A flat cable, 3 mm thick and 8 wide, runs over a pulley at the top of a moving lift mast. If the cable goes slack it must not climb out of its groove.

Datum: the pulley's axis, at the middle of the groove.

- The pulley is 82 mm in diameter and 16 wide, with a 9 mm groove. The cable passes over the top and leaves straight down on both sides.
- The mast's steel top plate has its underside 75 mm above the axis and moves with the pulley.
- Across the axis, cross members stand 47 mm behind and 50 mm in front.
- Along the axis, a chain wheel begins 13.5 mm to one side.
- The cable pulls with under 30 N.

One mast in each of 200 trucks a year.

The cable can only escape through a gap wider than its 3 mm thickness. So the keeper is a plate with an arch of 42.5 mm radius, which stands 1.5 mm off the pulley's rim.

The arch closes the top of the pulley down to 24 mm above the axis. Below that the keeper is open, so the cable can leave freely on both sides. At 10 mm thick the plate spans the 9 mm groove and overlaps both rims, and it stays 8.5 mm clear of the chain wheel.

It is laser-cut from S235, 86 mm wide to pass between the cross members, and welded to the top plate by its straight upper edge. The load is too small to matter. The cut gives the arch its shape directly, so nothing has to be bent or machined.

CAD program (CadQuery, mm):

```python
"""Cable keeper."""

import cadquery as cq

RISE = 142  # how far the inner mast is raised; the forks are raised twice as far
LEG_Z = 23
LEG_H = 55
LEG_TOP = LEG_Z + LEG_H
STOP_PAD_T = 6
INNER_FOOT, INNER_LENGTH = LEG_TOP + STOP_PAD_T + RISE, 1911
CROWN_Z = INNER_FOOT + INNER_LENGTH
SHEAVE_Z = 2062
KEEPER_T = 10
KEEPER_HALF = 43
KEEPER_FOOT = 24
CABLE_KEEPER_R = 42.5

height = CROWN_Z - SHEAVE_Z - KEEPER_FOOT

plate = (
    cq.Workplane("XZ")
    .moveTo(0, KEEPER_FOOT + height / 2)
    .rect(2 * KEEPER_HALF, height)
    .extrude(KEEPER_T / 2, both=True)
    .cut(cq.Workplane("XZ").circle(CABLE_KEEPER_R).extrude(KEEPER_T, both=True))
)

result = plate
```
